- Liquid-tight parts washer tub for water-based cleaner: at least 76 litres, 200 N on a shelf.
- Datum: middle of the underside, x right, y back, z up.
- Stand brackets weld under the floor on 105 mm squares running inward from x ±328, y ±205.
- Drain boss: 20 mm hole at (230, 0).
- Shelf ledges weld to the front, rear and left walls, seats at z 124; a lid-stay post to the rear wall, x 214 to 238.
- Hinge leaf, 612 mm long, welds on the rear rim from y 251 outward; rim top at z 264.
- Lid skirt inside: 758 mm wide, front at y -269.
- Right wall: 68 x 40 mm window at y 30, z 207. From its middle (forward, up): M4 studs at (±44, 19) and (±44, -40), 7.1 mm holes at (±58, 0), 4 mm hole at (58, -17). The pump module's gasket seals the window and all these holes from inside.
- 10,000 a year; blanking line takes 1 m; little hand welding.

Welded corners would each need a leak-tight seam, and hand welding is scarce. I draw the tub in one piece from 1.21 mm DC01, in two hits, then trim and pierce it and powder coat it after the fittings are welded on. The blank is over 1.2 m long, so it is laser cut.

At 712 x 490 x 264 mm it holds about 89 litres to the brim with the pump module's gasket in place; without it, the lowest stud holes let out all above about 55 litres. Corners of 65 mm, a 25 mm floor radius and 0.25 degrees of taper let the metal flow and the punch leave. The depth is still four corner radii, so DC01 stands for the deep-drawing grade DC04 here, and tryout must prove the corners.

The rim is 20 mm wide with a 10 mm turned-down lip, which stiffens the edge and fits inside the lid's skirt. Its inner radius ends at y 251, where the hinge leaf begins. Fingers meet the lip's trimmed edge under the rim, and a plain cut would leave it sharp: both its corners are rounded by 0.2 mm before the tub is coated. A cam punch presses a bead 515 mm long and 6 mm deep into each long wall, just above the ledges, to stiffen it.

The model, in build123d:

```python
"""Tub. The beads stiffen the long walls just above the work shelf's ledges."""

from math import radians, tan
from build123d import *

SHEET = 1.21
THICK = 1.9
EDGE_BREAK = 0.2  # on the lip's trimmed edge, which fingers meet
M4_HOLE = 4.5
STUD_HOLE = 4
TUB_L, TUB_W, TUB_H, TUB_R, FLOOR_R, DRAFT = 712, 490, 264, 65, 25, 0.25
FLOOR_Z = 618  # the tub's underside above the ground, from which RIM_Z and WINDOW_Z count too
RIM_Z = FLOOR_Z + TUB_H
RIM_W, RIM_R, LIP_H, LIP_R = 20, 6, 10, 2.5
BEAD_L, BEAD_Z, BEAD_R, BEAD_DEPTH, BEAD_BLEND = 515, 139, 12, 6, 4
DRAIN_AT = (230, 0)
DRAIN_HOLE = 20
WINDOW, WINDOW_Y, WINDOW_Z = (68, 40, 6), 30, 825
MOUNT_STUDS = [(x, y) for y in (19, -40) for x in (-44, 44)]
WELL_X = 58
STANDOFF_D = 7.1
WELLS = [(-WELL_X, 0), (WELL_X, 0)]
TUB_EARTH_AT = (WELL_X, -17)


def wall_inset(z):
    """How far the tub's inner face lies inside its top outline at height z above the ground."""
    return SHEET + (RIM_Z - z) * tan(radians(DRAFT))


WALL = Plane((TUB_L / 2 - wall_inset(WINDOW_Z), WINDOW_Y, WINDOW_Z), (0, -1, 0), (-1, 0, 0)).location * Rot(-DRAFT, 0, 0)
WALL_HOLES = {d: [Pos(0, 0, -FLOOR_Z) * WALL * Pos(*p) for p in points]
              for d, points in ((STANDOFF_D, WELLS), (M4_HOLE, MOUNT_STUDS), (STUD_HOLE, [TUB_EARTH_AT]))}


def pad(length, width, corner, z, height, taper=0, radius=0):
    """A round-cornered block that rises (or hangs) from z and narrows, with its far edge rounded."""
    with BuildPart() as block:
        with BuildSketch(Plane((0, 0, z), (1, 0, 0), (0, 0, height))):
            RectangleRounded(length, width, corner)
        extrude(amount=abs(height), taper=taper)
        if radius:
            fillet(block.edges().group_by(Axis.Z)[-1 if height > 0 else 0], radius)
    return block.part


def inner_edges(part, z):
    """The edges round whatever rises from or sinks into the flat face at height z."""
    faces = part.faces().filter_by(Plane.XY).filter_by_position(Axis.Z, z - 0.01, z + 0.01)
    return [edge for face in faces for wire in face.inner_wires() for edge in wire.edges()]


def pan_form(length, width, corner, depth, radius, rim, rim_r, s, draft=0):
    """What lies under a drawn pan and its flat rim, up to s above the sheet's underside."""
    shrink = s * (1 - tan(radians(draft)))
    with BuildPart() as form:
        add(pad(length + 2 * rim, width + 2 * rim, corner + rim, depth + s, -depth - s - 20))
        add(pad(length - 2 * shrink, width - 2 * shrink, corner - shrink, depth + s, -depth, draft, radius - s), mode=Mode.SUBTRACT)
        fillet(inner_edges(form, depth + s), rim_r + s)
    return form.part


def punch(places, d, reach=2 * THICK):
    """Round holes through one wall of the piece that is being built."""
    with Locations(*places):
        Cylinder(d / 2, 2 * reach, mode=Mode.SUBTRACT)


def tub_form(s):
    with BuildPart() as form:
        add(pan_form(TUB_L, TUB_W, TUB_R, TUB_H - SHEET, FLOOR_R, RIM_W - SHEET + s, RIM_R, s, DRAFT))
        fillet(form.faces().sort_by(Axis.Z)[-1].outer_wire().edges(), LIP_R + s)
    return form.part


def drawn_tub():
    """The tub before its wall beads are pressed in."""
    with BuildPart() as tub:
        add(tub_form(SHEET))
        add(tub_form(0), mode=Mode.SUBTRACT)
        with BuildSketch(Plane.XY.offset(TUB_H - LIP_H)):
            Rectangle(2 * TUB_L, 2 * TUB_W)
            RectangleRounded(TUB_L + RIM_W, TUB_W + RIM_W, TUB_R + RIM_W / 2, mode=Mode.SUBTRACT)
        extrude(amount=-2 * TUB_H, mode=Mode.SUBTRACT)
        with BuildSketch(Plane.YZ), Locations((WINDOW_Y, WINDOW_Z - FLOOR_Z)):
            RectangleRounded(*WINDOW)
        extrude(amount=TUB_L, mode=Mode.SUBTRACT)
        for d, places in WALL_HOLES.items():
            punch(places, d)
        punch([DRAIN_AT], DRAIN_HOLE)
    return tub.part


BEAD_Y = TUB_W / 2 - wall_inset(FLOOR_Z + BEAD_Z) + SHEET + BEAD_R - BEAD_DEPTH  # the axis of a bead's arc


def bead_forms(radius):
    with BuildPart() as forms:
        with BuildSketch(Plane.XY.offset(BEAD_Z)):
            with Locations((0, BEAD_Y)):
                SlotCenterToCenter(BEAD_L - 2 * BEAD_R, 2 * radius)
            split(bisect_by=Plane.XZ.offset(-BEAD_Y), keep=Keep.BOTTOM)
        revolve(axis=Axis((0, BEAD_Y, BEAD_Z), (1, 0, 0)))
        mirror(about=Plane.XZ)
    return forms.part


def bead_outline():
    return tub.edges(Select.NEW).filter_by_position(Axis.Z, BEAD_Z - 2 * BEAD_R, BEAD_Z + 2 * BEAD_R)

with BuildPart() as beads:
    add(bead_forms(BEAD_R + SHEET))
    add(pad(TUB_L - SHEET, TUB_W - SHEET, TUB_R, TUB_H, -TUB_H, DRAFT), mode=Mode.INTERSECT)
with BuildPart() as tub:
    add(drawn_tub())
    add(beads.part)
    fillet(bead_outline(), BEAD_BLEND)
    add(bead_forms(BEAD_R), mode=Mode.SUBTRACT)
    fillet(bead_outline(), BEAD_BLEND + SHEET)
    fillet(tub.edges().filter_by_position(Axis.Z, TUB_H - LIP_H - 0.01, TUB_H - LIP_H + 0.01), EDGE_BREAK)

result = tub.part
```
